When power fails, this pin rises between the spokes of a spinning wheel and stops a robot's wrist joint, taking a sideways blow of about 720 N. It slides in a bronze guide of 6.5 mm bore, 8 mm deep; measured from the guide's mouth, its top rests at 0.2 mm and rises by 2.2, while the 1 mm thick wheel starts at 0.7. A 3.9 mm spring under it needs 5.7 mm of length when the pin is down, and a solenoid's 5 mm foot, 3.25 mm off the pin's axis, presses it down; 12,000 are needed a year.

The wheel's edge is only 1 mm thick, so the blow lands on a narrow line. That calls for a hard surface: 42CrMo4, turned, drilled, hardened and centreless ground.

The pin is 6.44 mm in diameter, which leaves 0.06 mm to slide in the guide, and 8 mm long. When raised it still has 5.6 mm in the guide, so it does not tip much under the blow or under the solenoid's off-centre push.

A 4.2 mm bore from below houses the spring, which saves height. It stops 2.5 mm under the top. The wheel strikes between 0.7 and 1.7 mm below the top, so always on solid steel, and the hollow part begins just inside the guide. Even there the shear is only 720 / 18.7 = 38 MPa.

A small chamfer at the top edge helps the pin enter between the spokes.

The part in CadQuery (millimetres):

```python
"""Small brake pin. Its top is at z = 0, which lies 0.2 mm above the guide's mouth when the pin is down; z points up, toward the wheel."""

import cadquery as cq

LEAD_IN = 0.4
PIN_PLAY = 0.06
PIN_CROWN = 2.5

pin_d, pin_length, pin_bore = 6.5, 8, 4.2

result = (
    cq.Workplane("XY")
    .circle((pin_d - PIN_PLAY) / 2)
    .extrude(-pin_length)
    .edges("%CIRCLE")
    .chamfer(LEAD_IN)
    .faces("<Z")
    .workplane()
    .hole(pin_bore, pin_length - PIN_CROWN)
)
```
